The two upper arms of a camera lift carry a thin roof plate, which may be loaded with 400 N. A cross-piece is wanted to hold the arms at their distance and support the plate between them.

- Arms: inner faces 76 mm apart, top edges level with the plate's underside.
- Each arm has a clearance hole for an M4 screw, 11 mm below that level.
- The plate has two clearance holes for M3 screws, 28 mm either side of the middle, directly above the line through the M4 holes.
- A fixed post stands 11 mm behind that line when the lift is down.
- Wet, dirty surroundings; 200 a year.

Nothing here needs a shaped part: a straight bar with four threads does the job. It is sawn to 76 mm from flat bar, 12.7 x 15.875 mm, and tapped in a jig. Stock section on all four sides means no milling.

The bar stands on its narrow side. If the full 400 N came on its middle, the bending moment would be 400 x 76 / 4 = 7.6 N m, or 14 MPa. It reaches 6.35 mm behind the screw line and so clears the post by over 4 mm.

The depth also makes room for the threads. The M3 holes come down from the top close to where the M4 holes end. With the M4 line 11 mm down, about 1.5 mm of metal stays between them.

The part in CadQuery (millimetres):

```python
"""Roof tie. x runs to the rear and z up; y = 0 is midway between the arms. The M4 line is at x = 14, z = 96, and the plate's underside at z = 107."""

import math
import cadquery as cq

AFT = (1, 0, 0)
UP = (0, 0, 1)
SIDES = (-1, 1)
PITCH = {2: 0.4, 2.5: 0.45, 3: 0.5, 4: 0.7, 5: 0.8, 6: 1, 8: 1.25, 10: 1.5, 12: 1.5, 16: 1.5, 20: 1.5, 36: 1.5}
ARM_Y0 = 38
TOP_PIVOT = (170, 94)
TOP_ARM_H = 26
ROOF_Z = TOP_PIVOT[1] + TOP_ARM_H / 2
ROOF_TIE, ROOF_TIE_AT, ROOF_TIE_Y = (12.7, 15.875), (14, 96), 28  # flat bar 1/2 x 5/8; its end screws; its top screws


def core(thread):
    return round(thread - PITCH[thread] + 0.01, 2 if thread < 4 else 1) if thread > 3 else thread - PITCH[thread]


def pilot(thread, depth):
    return round(depth + 1.5 * PITCH[thread] + 0.2, 1)


def tapped(point, way, thread, depth):
    """Blind tapped holes, with the tap drill's room under the thread."""
    drill, deep = core(thread), pilot(thread, depth)
    tip = deep + drill / 2 / math.tan(math.radians(70))
    tool = (
        cq.Workplane("XZ")
        .polyline([(0, 0), (thread / 2, 0), (thread / 2, -depth), (drill / 2, -depth), (drill / 2, -deep), (0, -tip)])
        .close()
        .revolve(360, (0, 0, 0), (0, 1, 0))
    )
    place = cq.Location(cq.Plane(origin=point, xDir=AFT, normal=way))
    return cq.Workplane(obj=tool.val().moved(place))


(width, high), (x, z) = ROOF_TIE, ROOF_TIE_AT
part = cq.Workplane("XY").box(width, 2 * ARM_Y0, high).translate((x, 0, ROOF_Z - high / 2))
for s in SIDES:
    part = part.cut(tapped((x, s * ARM_Y0, z), (0, s, 0), 4, 10))
    part = part.cut(tapped((x, s * ROOF_TIE_Y, ROOF_Z), UP, 3, 6))

result = part
```
